We need the rear end of a servo motor: it carries the rear bearing, encoder and connectors. Datum: front joint, z forward, y up.

- Main housing: 77 mm bore, M3 screws at (±38.1, ±21.3), 3 mm dowel at (17.5, 38.7) standing out 3.
- Potted winding in that bore: resin back to z 5, with a 43.2 mm hole for the bearing hub.
- Bearing 35 x 11, front face at z 9.5, must slide; a wave spring needs 2 mm behind it. Load 184 N across, 120 N along. Shaft 12 mm.
- Board headers pass through at radius 27.5: 6.4 x 13.8 at 300°, 5 x 8 at 255°.
- Encoder: 36 mm, held by M3 at (±29.5, 0), z -9.5; reaches z -32.4.
- Two connectors on top, y 42, at x ±15.5, z -15.8: 25.6 square, M3 on a 20 square, 18 mm grommets.
- M4 earth lug at (0, 27).
- Cover at z -32.5: M3 at (±26.7, 33.2) and (±20.5, -38), O-ring 75.6 inside, cord 1.5.

IP54, 130 °C, 12,000 yearly.

A cross wall with the bearing hub in front and an open room behind suits a pressure die, so this is A380 with a 3.5 mm wall. The spigot and bearing seat are turned in one chucking, which keeps the bearing true to the main bore. The spigot is 76.96 mm, and its 74.6 mm groove squeezes a 1.5 mm O-ring by 0.3 mm.

The seat is 35.01 mm so that the bearing slides, and its floor leaves 2 mm for the spring. Four ribs tie the hub to the spigot.

Two windows are about 3 and 4 mm larger than the headers, so the wall slips over them. Cast posts bring the encoder and earth screws to height, and the earth post's face stays bare. The top flat widens to a 60.6 mm pad for both connectors. Scoops behind the 3.4 mm ears give the tie screws room, and cored holes thin the heavy lower corners.

CAD program (CadQuery, mm):

```python
"""Rear housing."""

from math import radians, sqrt, tan
import cadquery as cq

FRAME = 84
HALF = FRAME / 2
FLAT = 24.5  # half the width of a flat
BARREL_R = 41.8
ROOT_R = 1
DRAFT, CORE_DRAFT = 1.5, 2  # degrees
LEAD_IN = 0.5
STATOR_D = 77
RIB_T = 3
TIE_X, TIE_Y = 38.1, 21.3
TIE_HOLES = [(sx * TIE_X, sy * TIE_Y) for sx, sy in ((1, 1), (-1, 1), (-1, -1), (1, -1))]
M3, M3_CORE, M3_CLEAR, M4, M4_CORE = 3, 2.5, 3.4, 4, 3.3
DOWEL_AT = (17.5, 38.7)
DOWEL_L = 8
DOWEL_IN = 5
DOWEL_CLEAR = 3.2
REAR_L, EAR_T, EAR_DRAFT = 32.5, 3.4, 0.6
SIDE_FLAT = 17.5
PAD_HALF, PAD_FRONT, PAD_R = 30.3, -1.5, 2
SCOOP_X, SCOOP_END, SCOOP_R = 34.5, -19.5, 2.5
SPIGOT_D, SPIGOT_H, SPIGOT_BORE = STATOR_D - 0.04, 4.5, 69
SPIGOT_GROOVE_D = 74.6
SPIGOT_GROOVE_Z = 2.25
GROOVE_W = 2
REAR_OD = 35
REAR_W = 11
REAR_HUB_R, REAR_HUB_FRONT, REAR_HUB_BACK, REAR_HOLE_D = 21, 9.5, -6.5, 22
SPRING_GAP, SLIDING_FIT = 2, 0.01  # H6 seat
SEAT_FLOOR = REAR_HUB_FRONT - REAR_W - SPRING_GAP
WALL_T, CAVITY_R, CAVITY_TOP = 3.5, 37, 34.2
WINDOW_R, WINDOW_ROOM = 27.5, (3.2, 4.2)  # ways for the stator's two headers: this much larger, across and along them
POST_R, POST_D, POST_Z, POST_THREAD, POST_DRILL = 29.5, 7, -9.5, 5.5, 7
POSTS = [(POST_R, 0), (-POST_R, 0)]
EARTH_AT, EARTH_D, EARTH_Z, EARTH_THREAD, EARTH_DRILL = (0, 27), 9, -11.5, 7.8, 9
CORINGS, CORING_D, CORING_L = [(-20.2, -38), (20.2, -38)], 4.4, 20  # cored into the corners of the bottom flat
PORT_X, PORT_Z, PORT_D = 15.5, -15.8, 18
PORT_SCREW_SQUARE, PORT_THREAD, PORT_DRILL = 20, 6, 6.8
COVER_HOLES = [(26.7, 33.2), (-26.7, 33.2), (-20.5, -38), (20.5, -38)]
COVER_THREAD, COVER_DRILL = 6, 7.5
PTC_WIRE_D = 0.6
POWER_HEADER = (300, (6.4, 13.8, 13), 1.2, [(-1.8, 4.2), (1.8, 0), (-1.8, -4.2)])
PTC_HEADER = (255, (5, 8, 10), PTC_WIRE_D, [(0, 1.5), (0, -1.5)])
HEADERS = (POWER_HEADER, PTC_HEADER)


def shell_outline(side=FLAT, top=FLAT):
    """Section of the shell: four flats, with the barrel between them."""
    lean = tan(radians(DRAFT))
    root = sqrt(BARREL_R**2 - FLAT**2)
    outline = cq.Sketch().rect(FRAME, 2 * side)
    for half, up in ((top, 1), (FLAT, -1)):
        wide, narrow = half + lean * root, half - lean * (HALF - root)
        points = [(-up * wide, 0), (up * wide, 0), (up * narrow, up * HALF), (-up * narrow, up * HALF)]
        outline = outline.polygon([*points, points[0]])
    outline = outline.circle(BARREL_R).clean()
    on_flat = lambda v: max(abs(v.X), abs(v.Y)) > HALF - 0.01
    return outline.vertices().filter(lambda v: not on_flat(v)).fillet(ROOT_R).reset()


def drilled(points, z, way, d, depth, top_d=0, top_depth=0, point=True, plane="XY"):
    """Blind holes from the plane at z, along +z or -z: the drill and its point, and a tapped or reamed length at the top."""
    tip = depth + point * d / 2 / tan(radians(59))
    top = [(d / 2, top_depth), (top_d / 2, top_depth), (top_d / 2, 0)] if top_d else [(d / 2, 0)]
    hole = turned([(r, way * along) for r, along in [(0, 0), (0, tip), (d / 2, depth), *top]]).val()
    return cq.Workplane(plane).workplane(offset=z).pushPoints(points).eachpoint(lambda loc: hole.moved(loc), True)


def turned(points):
    """A solid of revolution from its half section: (radius, z) about Z."""
    return cq.Workplane("XZ").polyline(points).close().revolve(360, (0, 0, 0), (0, 1, 0))


def pad_outline():
    """Section of the rear housing and of the cover: narrow side flats, and the connector pad on top."""
    return shell_outline(SIDE_FLAT, PAD_HALF)


def rear_skin():
    """The rear housing's outside as one solid."""
    skin = cq.Workplane("XY").placeSketch(shell_outline(SIDE_FLAT)).extrude(-REAR_L)
    # The pad ends in round corners just short of the joint
    pad = (
        cq.Workplane("XZ", origin=(0, HALF, PAD_FRONT - REAR_L))
        .placeSketch(cq.Sketch().rect(2 * PAD_HALF - 0.3, 2 * REAR_L).vertices().fillet(PAD_R).reset())
        .extrude(HALF - FLAT, taper=-DRAFT)
        .intersect(cq.Workplane("XY").placeSketch(pad_outline()).extrude(-REAR_L))
    )
    ears = cq.Workplane("XY").placeSketch(shell_outline()).extrude(-EAR_T - 0.05)
    # Scoops behind the ears take the tie screws
    depth = FLAT / 2
    grow = depth * tan(radians(DRAFT))
    mouth = (
        cq.Sketch()
        .rect(HALF + 2 * grow, REAR_L + 2 * grow)
        .vertices("<X and <Y")
        .fillet(SCOOP_R + 0.5 + grow)
        .reset()
    )
    above = (
        cq.Workplane("XY", origin=(0, TIE_Y, -EAR_T))
        .transformed(rotate=(EAR_DRAFT, 0, 0))
        .rect(4 * FRAME, 4 * FRAME)
        .extrude(FRAME)
    )
    scoops = (
        cq.Workplane("XZ", origin=(SCOOP_X + HALF / 2, SIDE_FLAT + depth, SCOOP_END + REAR_L / 2))
        .placeSketch(mouth)
        .extrude(depth, taper=DRAFT)
        .faces("<Y")
        .edges("not (>X or >Z)")
        .fillet(SCOOP_R)
        .cut(above)
        .faces(">Z")
        .edges("not (>X or >Y)")
        .fillet(0.6)
        .mirror("YZ", union=True)
        .mirror("XZ", union=True)
    )
    return skin.union(pad).union(ears).cut(scoops)


def cavity_outline():
    return (
        cq.Sketch()
        .circle(CAVITY_R)
        .push([(0, CAVITY_TOP - CAVITY_R)])
        .rect(3 * CAVITY_R, 2 * CAVITY_R, mode="i")
        .reset()
        .vertices(">Y")
        .fillet(5)
        .reset()
    )


def rear_room():
    """The cored room for encoder and leads, with its two windows."""
    room = (
        cq.Workplane("XY", origin=(0, 0, -REAR_L))
        .placeSketch(cavity_outline())
        .extrude(REAR_L - WALL_T, taper=DRAFT)
    )
    for points, d, top in (([(0, 0)], 2 * REAR_HUB_R, REAR_HUB_BACK), (POSTS, POST_D, POST_Z), ([EARTH_AT], EARTH_D, EARTH_Z)):
        room = room.cut(
            cq.Workplane("XY", origin=(0, 0, top)).pushPoints(points).circle(d / 2).extrude(-top, taper=-CORE_DRAFT)
        )
    room = room.faces(">Z").edges().fillet(0.5)
    for angle, (across, along, _), *_ in HEADERS:
        window = cq.Sketch().rect(across + WINDOW_ROOM[0], along + WINDOW_ROOM[1]).vertices().fillet(2.5).reset()
        room = room.union(
            cq.Workplane("XY", origin=(WINDOW_R, 0, -WALL_T))
            .placeSketch(window)
            .extrude(WALL_T + 1, taper=2 * DRAFT)
            .rotate((0, 0, 0), (0, 0, 1), angle)
        )
    return room


def port_ways():
    """The two cored ways from the pad into the room."""
    return (
        cq.Workplane("XZ", origin=(0, HALF, 0))
        .pushPoints([(PORT_X, PORT_Z), (-PORT_X, PORT_Z)])
        .circle(PORT_D / 2)
        .extrude(HALF - FLAT + 1, taper=CORE_DRAFT)
    )


def spigot_and_hub():
    """The spigot, the bearing hub and the four ribs between them, on the front of the bearing wall."""
    lean = tan(radians(CORE_DRAFT))
    front = turned([(SPIGOT_BORE / 2 - lean * SPIGOT_H, 0), (SPIGOT_D / 2, 0), (SPIGOT_D / 2, SPIGOT_H), (SPIGOT_BORE / 2, SPIGOT_H)])
    front = front.union(turned([(0, 0), (REAR_HUB_R + lean * REAR_HUB_FRONT, 0), (REAR_HUB_R, REAR_HUB_FRONT), (0, REAR_HUB_FRONT)]))
    for size in ((SPIGOT_BORE + 2, RIB_T), (RIB_T, SPIGOT_BORE + 2)):
        front = front.union(
            cq.Workplane("YX", origin=(0, 0, SPIGOT_H - 1)).rect(*size).extrude(SPIGOT_H - 1, taper=-CORE_DRAFT)
        )
    return front


def corings():
    """Cored holes that thin the corners of the bottom flat."""
    end_r = CORING_D / 2 - CORING_L * tan(radians(DRAFT))
    hole = turned([(0, 0), (CORING_D / 2, 0), (end_r, -CORING_L), (0, -CORING_L)]).val()
    return cq.Workplane("XY").pushPoints(CORINGS).eachpoint(lambda loc: hole.moved(loc), True)


def port_screws():
    """x and z of the eight screws in the pad."""
    half = PORT_SCREW_SQUARE / 2
    return [(x + dx, PORT_Z + dz) for x in (-PORT_X, PORT_X) for dx, dz in ((-half, -half), (half, -half), (half, half), (-half, half))]


spigot, seat = SPIGOT_D / 2, (REAR_OD + SLIDING_FIT) / 2
low, high = SPIGOT_GROOVE_Z - GROOVE_W / 2, SPIGOT_GROOVE_Z + GROOVE_W / 2
rear = rear_skin().cut(rear_room()).cut(port_ways()).cut(corings()).union(spigot_and_hub())
# O-ring groove and lead-in of the spigot
rear = rear.cut(turned([(SPIGOT_GROOVE_D / 2, low), (spigot + 1, low), (spigot + 1, high), (SPIGOT_GROOVE_D / 2, high)]))
rear = rear.cut(turned([(spigot - LEAD_IN, SPIGOT_H), (spigot, SPIGOT_H - LEAD_IN), (spigot, SPIGOT_H)]))
# Sliding seat of the rear bearing, and the way for the shaft
rear = rear.cut(turned([(0, REAR_HUB_FRONT), (seat + LEAD_IN, REAR_HUB_FRONT), (seat, REAR_HUB_FRONT - LEAD_IN), (seat, SEAT_FLOOR),
                        (REAR_HOLE_D / 2, SEAT_FLOOR), (REAR_HOLE_D / 2, REAR_HUB_BACK), (0, REAR_HUB_BACK)]))
rear = (
    rear.cut(drilled(TIE_HOLES, 0, -1, M3_CLEAR, EAR_T, point=False))
    .cut(drilled([DOWEL_AT], 0, -1, DOWEL_CLEAR, DOWEL_L - DOWEL_IN + 1))
    .cut(drilled(COVER_HOLES, -REAR_L, 1, M3_CORE, COVER_DRILL, M3, COVER_THREAD))
    .cut(drilled(POSTS, POST_Z, 1, M3_CORE, POST_DRILL, M3, POST_THREAD))
    .cut(drilled([EARTH_AT], EARTH_Z, 1, M4_CORE, EARTH_DRILL, M4, EARTH_THREAD, point=False))
    .cut(drilled(port_screws(), -HALF, 1, M3_CORE, PORT_DRILL, M3, PORT_THREAD, point=False, plane="XZ"))
)

result = rear
```
